The knee cylinder of a walking robot works at 7 MPa with a 25 mm piston, 14 mm long with its seal at mid-length, over a 92 mm stroke, and hangs between two plates 50 mm apart. At each end, measured from the barrel's end face, a closure screws in with an M28 × 1 thread that ends 8 mm deep, is centred by a 26 mm pilot down to 13.5 mm, seals with a 29 × 1.5 mm O-ring under its flange, and stops the piston with a nose 16 mm deep. Hose fittings with M10 × 1 studs, 6.5 mm long under 16 mm seals, must both face the open rear; two barrels a year.

Length follows from the stack: 92 + 14 + 2 × 16 = 138 mm. The barrel is turned from S355 steel tube, honed to 25 mm and painted outside. A 35 mm outside diameter gives a hoop stress of 7 × (17.5² + 12.5²) / (17.5² − 12.5²) = 22 MPa.

The ends need more metal for threads and ports, so each has a 41 mm collar, 25 mm long. The ports sit 15.5 mm from the ends in flat pads 18 mm wide, 21.5 mm from the axis, which leaves 8.5 mm of thread and keeps the studs out of the bore. The collars clear the plates by 4.5 mm a side.

Behind the threads the bore is 26 mm, and it narrows to 25 mm between 20.5 and 21.5 mm from each end. This seats the pilots and lets the piston's seal pass the port holes without being cut. At the end of the stroke the seal still lies in the 25 mm bore. A 32.4 mm recess, 1.15 mm deep, takes each O-ring.

The model, in build123d:

```python
"""Knee barrel."""

import math
from build123d import *

LEAD = 0.5  # lead-in of seats, bores and shaft ends
BORE = 25
KNEE_STROKE = 92
TUBE_D, COLLAR_D, COLLAR_L, COLLAR_TAPER = 35, 41, 25, 3
SPIGOT_D = 28
SPIGOT_L = 8
NOSE_L = 16
PILOT_D = 26
RELIEF = 2  # width of a thread's relief
END_RECESS = (32.4, 1.15)
PISTON_L = 14
PORT_D, PORT_AT, PORT_FACE, PORT_FLAT_W = 10, 15.5, 21.5, 18  # DIN 3852-1 M10 x 1, 8.5 deep in a flat pad on the collar
PORT_PAD_D = 47  # the collars as turned, round their pads
BORE_AT = PORT_AT + PORT_D / 2 + 1  # up to here the barrel is wider, so that the piston's seal passes the port unhurt
DEAD_L = 2 * NOSE_L + PISTON_L  # barrel less stroke
DOWN = (Align.CENTER, Align.CENTER, Align.MAX)
X = Vector(1, 0, 0)
Z = Vector(0, 0, 1)


def at(point, out=Z, x=None):
    """A place whose z points along out."""
    return Plane(point, x_dir=x, z_dir=out).location


def bore(d, depth, lead=0.0):
    """A hole from each current place, down its z."""
    Cylinder(d / 2, depth, align=DOWN, mode=Mode.SUBTRACT)
    if lead:
        Cone(d / 2, d / 2 + lead, lead, align=DOWN, mode=Mode.SUBTRACT)


def half(points):
    """The half section (r, z) of a turned piece."""
    with BuildSketch(Plane.XZ) as section:
        with BuildLine():
            Polyline(*points, close=True)
        make_face()
    return section.sketch


def tangent(a, b):
    """The outward normal of the edge that runs anticlockwise from circle a to circle b, each (x, y, r)."""
    run = Vector(b[:2]) - Vector(a[:2])
    return run.normalized().rotate(Axis.Z, -math.degrees(math.acos((a[2] - b[2]) / run.length)))


def outline(circles, plane=Plane.XY, less=0.0):
    """A face whose edge runs anticlockwise round circles (x, y, r): r = 0 is a corner, a negative r a hollow."""
    ring = [(x, y, r - less) for x, y, r in circles]
    edges = [(Vector(a[:2]) + tangent(a, b) * a[2], Vector(b[:2]) + tangent(a, b) * b[2]) for a, b in zip(ring, ring[1:] + ring[:1])]
    with BuildSketch(plane) as face:
        with BuildLine():
            for (start, end), (following, _) in zip(edges, edges[1:] + edges[:1]):
                Line(start, end)
                if (following - end).length > 1e-6:
                    TangentArc(end, following, tangent=end - start)
        make_face()
    return face.sketch


def turned_barrel(stroke):
    long, pad, tube, thread, pilot, seat = stroke + DEAD_L, PORT_PAD_D / 2, TUBE_D / 2, SPIGOT_D / 2, PILOT_D / 2, END_RECESS[0] / 2
    waist, neck = COLLAR_L + COLLAR_TAPER, SPIGOT_L + RELIEF
    end = [(tube, waist), (pad, waist - pad + tube), (pad, LEAD), (pad - LEAD, 0), (seat, 0), (seat, END_RECESS[1]), (thread, END_RECESS[1]), (thread, SPIGOT_L),
           (thread + 0.2, SPIGOT_L), (thread + 0.2, neck), (pilot + LEAD, neck), (pilot, neck + LEAD), (pilot, BORE_AT - 1), (BORE / 2, BORE_AT)]
    with BuildPart() as tube_part:
        revolve(half(end + [(r, long - z) for r, z in end[::-1]]), Axis.Z)
    return tube_part.part


stroke = KNEE_STROKE

long, collar = stroke + DEAD_L, outline([(0, 0, COLLAR_D / 2), (PORT_FACE, -PORT_FLAT_W / 2, 0), (PORT_FACE, PORT_FLAT_W / 2, 0)])
with BuildPart() as tube_part:
    add(turned_barrel(stroke))
    extrude(collar, long, dir=Z, mode=Mode.INTERSECT)
    with Locations(*[at((PORT_FACE, 0, z), X) for z in (PORT_AT, long - PORT_AT)]):
        bore(PORT_D, PORT_FACE)

result = tube_part.part
```
